A drone's motor stands on top of its arm, and this part holds it there from underneath. The arm is an aluminium tube of 40 mm with a wall of only 1.2 mm, which must not be dented.

Datum: the point where the motor's axis crosses the tube's. Four M4 screws pass up beside the tube, 22 mm to each side along it and 24 mm across it, into the motor's base. Their heads must bear 23 mm below the tube's axis. The end cap's foot starts 49 mm outboard; stay clear of it.

The rotor pulls up with 220 N and twists with 10 N m about its axis. The speed controller above warms the tube, and the rotor's downwash passes here, so use it to shed some of that heat. 240 a year.

The thrust lifts the motor off the tube, so this clamp carries it through four screws. It is a block 80 x 58 mm and 8 mm thick, with a 40 mm round groove that spreads the grip along 80 mm of tube.

Tightened to 0.8 N m, each M4 screw pulls about 0.8 / (0.2 x 0.004) = 1 kN. The 4 kN in all is 18 times the thrust. Over the groove, some 26 mm wide, it presses the thin tube with only about 2 MPa.

Five fins, 66 mm long, 11 mm deep and 2.4 mm thick, hang into the downwash and add about 7,400 mm² of surface. Their 9 mm pitch leaves the screw heads free beside the outer ones.

6061-T6 conducts heat well and mills easily: groove from above, fins from below, two set-ups. The outboard end stops at 40 mm, 9 mm short of the cap's foot.

CAD program (CadQuery, mm):

```python
"""Mount clamp. Its four screws take 0.8 N m each, which holds 32 N m about the tube and doesn't dent it."""

import cadquery as cq

SIDES = (1, -1)
CLEAR = {3: 3.4, 4: 4.5, 5: 5.5, 6: 6.6}
TUBE_D = 40
MOUNT_W = 58
MOUNT_SCREWS = [(a * 22, b * 24) for a in SIDES for b in SIDES]
CLAMP_L, CLAMP_Z, FIN_L, FIN_H, FIN_T, FIN_PITCH = 80, (-23, -15), 66, 11, 2.4, 9

underside = cq.Workplane("XY", origin=(0, 0, CLAMP_Z[0]))

clamp_plan = (
    underside.rect(CLAMP_L, MOUNT_W)
    .extrude(CLAMP_Z[1] - CLAMP_Z[0])
    .edges("|Z")
    .fillet(8)
    .faces(">Z")
    .workplane(origin=(0, 0, CLAMP_Z[1]))
    .pushPoints(MOUNT_SCREWS)
    .hole(CLEAR[4])
)

clamp_fins = underside.rarray(1, FIN_PITCH, 1, 5).slot2D(FIN_L, FIN_T).extrude(-FIN_H)

tube = cq.Workplane("YZ").circle(TUBE_D / 2).extrude(100, both=True)

result = clamp_plan.union(clamp_fins).cut(tube)
```
